We need the load-bearing body of a two-unit rack shelf, held by the two front posts alone. Datum: rack centreline, front faces of the posts, lower line of the two units.

- Four M6 screws with 12 mm heads enter the posts from the front, 232.55 mm either side of centre, 22.2 and 66.7 mm up.
- The posts leave a 450 mm opening. Whatever lies on their faces is nominally 482.6 mm wide and stays between 0 and 88.9 mm up.
- Reach behind the posts: 450 mm at most.
- Gear to hold: 430 mm wide, 350 mm deep, 70 mm tall, all below 88.9 mm, cooled front to back.
- Load: 20 kg, spread evenly. Sag under 3 mm, and nothing below the datum line. No visible lasting bend from 30 kg, or from 20 kg with a 250 N sideways push.

It is used indoors in black cabinets and handled with bare hands. Keep it under 4 kg and cheap; we make 20,000 a year.

The load hangs about 0.2 m behind the posts, so the part needs depth at the posts and little at its far end. I fold one blank of 1.8 mm DC01 steel into a tray. Its side walls are 79.5 mm high at the posts and slope to 37.5 mm, and their tall ends turn outward as ears. Both ends stay open for air.

The body is 445.5 mm wide, which clears the posts by 2.25 mm a side and leaves 441.9 mm for the gear. Slots of 7 × 10.5 mm absorb scatter in post spacing.

Lips 7 mm deep stiffen the deck's cross edges and end 1.95 mm above the datum line. Hanging 0.5 mm low on the screws leaves 1.45 mm for sag, which I expect to be used up; this and the overloads need a test.

At 20,000 a year a blanking die pays, followed by deburring, a press brake and black powder coat. The die leaves a burr that cuts bare hands and that paint does not cover safely, so every blank is deburred all round, slots included, while it is still flat and all its edges are in reach. Reliefs keep the corners from tearing. Those by the ears are rounded to 2.5 mm, because the load passes there.

The part in CadQuery (millimetres):

```python
"""Shelf. Origin: middle of the deck's underside, in the plane of the ears' front faces. The right half is mirrored."""

import math

import cadquery as cq

PANEL_W = 482.6
COLUMNS = 465.1
UNIT = 44.45
PANEL_H = 88
SLOT_W = 7  # the shelf hangs 0.5 low at most on its screws
SLOT_L = 10.5  # a little short, to stay off the ear's bend
# Sheet: deburr the blank all round, slots included, before folding
T = 1.8  # cold-rolled, heavy enough for the ears and lips at the rated load
R = 1.5  # inside radius of all bends
RO = R + T
CORNER = 1  # corners of the blank
RELIEF = 5  # round relief in the wall's foot, where the load passes into the ear
RELIEF_R = RELIEF / 2
SLIT_ARC = 75  # degrees of the wall's bend that the slit at the free end takes: 1.6 T for the die
SLIT_L = RO + T
SLIT_R = T / 2  # corners of slits and reliefs
BODY_W = 445.5  # passes the 450 between the posts
DEPTH = 406.4
LIP = 7  # both lips, below the deck
SAG_ROOM = 1.5  # the lips end above the panel's lower edge, so that the loaded deck stays in its own two units
HEIGHT = PANEL_H - SAG_ROOM
WALL_H = HEIGHT - LIP
EAR_LIP_W = 437
EAR_FOOT = T  # the ear begins at the deck's top face: 1.6 T from this lip in the blank
TIP_H = 37.5  # wall at the free end
LEVEL = 76  # level top of the wall, from the ear
DECK_X = BODY_W / 2 - RO  # the lip at the free end stops here, short of the walls' bends
DECK_Y0, DECK_Y1 = RO - DEPTH, -RO
EAR_X = BODY_W / 2 + R
SLOT_Z = [WALL_H - PANEL_H / 2 + side * UNIT / 2 for side in (-1, 1)]


def bend(plane, length):
    c = math.sqrt(0.5)
    return (
        cq.Workplane(plane)
        .moveTo(0, R)
        .threePointArc((R * c, R * c), (R, 0))
        .lineTo(RO, 0)
        .threePointArc((RO * c, RO * c), (0, RO))
        .close()
        .extrude(length)
    )


# Deck, notched beside the lip at the ear end
deck = (
    cq.Workplane("XY")
    .polyline([(0, DECK_Y0), (DECK_X, DECK_Y0), (DECK_X, DECK_Y1 - RELIEF), (EAR_LIP_W / 2, DECK_Y1 - RELIEF),
               (EAR_LIP_W / 2, DECK_Y1), (0, DECK_Y1)])
    .close()
    .extrude(T)
    .edges(cq.selectors.NearestToPointSelector((EAR_LIP_W / 2, DECK_Y1 - RELIEF, T / 2)))
    .fillet(SLIT_R)
)

# Wall: bent up, level at the ear and falling to the free end
wall_bend = bend(cq.Plane((DECK_X, -DEPTH, RO), (1, 0, 0), (0, 1, 0)), DEPTH - RO - RELIEF)
wall = (
    cq.Workplane("YZ", origin=(BODY_W / 2 - T, 0, 0))
    .moveTo(-DEPTH, RO)
    .lineTo(DECK_Y1 - RELIEF, RO)
    .threePointArc((DECK_Y1 - RELIEF_R, RO + RELIEF_R), (DECK_Y1, RO))
    .lineTo(DECK_Y1, WALL_H)
    .lineTo(-LEVEL, WALL_H)
    .lineTo(-DEPTH, TIP_H)
    .close()
    .extrude(T)
    .edges("|X")
    .edges(cq.selectors.BoxSelector((0, -DEPTH - 1, RO + 1), (BODY_W, -LEVEL + 1, HEIGHT)))
    .fillet(CORNER)
)
shelf = deck.union(wall_bend).union(wall)

# Slit between the wall and the lip at the free end
slit = (
    cq.Workplane("YZ", origin=(DECK_X, -DEPTH, 0))
    .rect(SLIT_L, T, centered=False)
    .revolve(SLIT_ARC, (0, RO, 0), (-1, RO, 0))
    .edges("%LINE and >Y")
    .fillet(SLIT_R)
)
shelf = shelf.cut(slit)
shelf = shelf.edges("%LINE and <Y").edges("<Z").fillet(SLIT_R)

# Ear: bent outward, with two slots
ear_bend = (
    bend(cq.Plane((EAR_X, DECK_Y1, EAR_FOOT), (0, 1, 0), (0, 0, 1)), WALL_H - EAR_FOOT)
    .edges("|X and <Z")
    .fillet(SLIT_R)
)
slots = (
    cq.Workplane("XZ")
    .pushPoints([(COLUMNS / 2, z) for z in SLOT_Z])
    .slot2D(SLOT_L, SLOT_W)
    .extrude(T)
)
ear = (
    cq.Workplane("XZ")
    .moveTo(EAR_X, EAR_FOOT)
    .rect(PANEL_W / 2 - EAR_X, WALL_H - EAR_FOOT, centered=False)
    .extrude(T)
    .edges("|Y and >X")
    .fillet(CORNER)
    .cut(slots)
)
shelf = shelf.union(ear_bend).union(ear)

# Lips: bent down at both ends
for y, out, half in ((DECK_Y0, -1, DECK_X), (DECK_Y1, 1, EAR_LIP_W / 2)):
    lip_bend = bend(cq.Plane((0, y, -R), (0, 0, 1), (-out, 0, 0)), -out * half)
    lip = (
        cq.Workplane("XZ", origin=(0, y + out * R, 0))
        .moveTo(0, -LIP)
        .rect(half, LIP - R, centered=False)
        .extrude(-out * T)
        .edges("|Y and >X and <Z")
        .fillet(CORNER)
    )
    shelf = shelf.union(lip_bend).union(lip)

result = shelf.mirror("YZ", union=True)
```
